One upright of a stacker's moving mast, the far-side one, 200 a year. All heights are from its own foot, with the mast lowered.

Inside it run the carriage's rollers, 86.4 mm in diameter and 23 mm wide. At the top of their travel they reach 1,901 mm. A 25 mm cap plate is welded on with its underside at 1,914 mm. At the foot, a tie is held by an M12 screw through the rear, 17 mm up and 32 mm in from the outer face.

On its outer face the upright carries two rollers of the same size, on stubs with 40 mm spigots that are welded in. They run in a fixed rail whose top is at 1,906 mm, and must still be fully inside it after 1,450 mm of lift. The load bends the upright fore and aft with 5 kN m.

Rollers of 86.4 mm need two parallel tracks 87 mm apart, and rolled mast channel, 115 x 50 x 14 mm, gives exactly that. In S355 it only has to be sawn to length, bored and drilled. Its section modulus is about 75,900 mm³, so 5 kN m gives 66 MPa.

The upper stub's bore is 403 mm up. After 1,450 mm of lift its roller's top edge is at 1,896 mm, 10 mm inside the fixed rail. The lower bore is at 78 mm. The 325 mm between them turns 5 kN m into 15.4 kN on each roller, and a shorter spacing would raise that.

Both 40 mm bores lie on the web's middle line, where bending is least, and are chamfered outside for the stub. The rail is 1,958 mm long and so ends 19 mm above the cap, which leaves room for a weld. A 13.5 mm hole in the rear flange takes the tie's screw.

CAD program (OpenSCAD, mm):

```openscad
/*
Far inner rail.

z runs up from its foot, y inward from its outer face and x to the front: BACK and FAR only name +x and +y here.
*/

$fn = 96;

RAIL_D = 115;
RAIL_W = 50;
RAIL_T = 14;
INNER_Y = 235;
INNER_Z = 82;
INNER_TOP = 2040;
FOOT_SCREW_Y = 203;
FOOT_SCREW_Z = 17;
MAST_ROLLER_Z = [160, 485];
STUB_SPIGOT = 40;
BORE_EDGE = 1.5;
CLEAR_12 = 13.5;  // ISO 273 medium
BACK = [0, 90, 0];  // turns z to +x
FAR = [-90, 0, 0];  // turns z to +y
eps = 0.01;

module hole(d, start, way, depth) {
    translate(start)
        rotate(way)
            translate([0, 0, -eps])
                cylinder(d = d, h = depth + 2 * eps);
}

// A bored hole, chamfered at its mouth.
module bored(d, start, way, depth) {
    hole(d, start, way, depth);
    translate(start)
        rotate(way)
            translate([0, 0, -eps])
                cylinder(r1 = d / 2 + BORE_EDGE + eps, r2 = d / 2, h = BORE_EDGE + eps);
}

// Rolled mast channel: its back on y = 0, open toward +y.
module rail(length) {
    d = RAIL_D / 2;
    t = RAIL_T;
    linear_extrude(length)
        polygon([
            [-d, 0], [d, 0], [d, RAIL_W], [d - t, RAIL_W],
            [d - t, t], [t - d, t], [t - d, RAIL_W], [-d, RAIL_W]
        ]);
}

difference() {
    rail(INNER_TOP - INNER_Z);
    for (z = MAST_ROLLER_Z)
        bored(STUB_SPIGOT, [0, 0, z - INNER_Z], FAR, RAIL_T);
    hole(CLEAR_12, [-RAIL_D / 2, INNER_Y - FOOT_SCREW_Y, FOOT_SCREW_Z], BACK, RAIL_T);  // through the rear flange
}
```
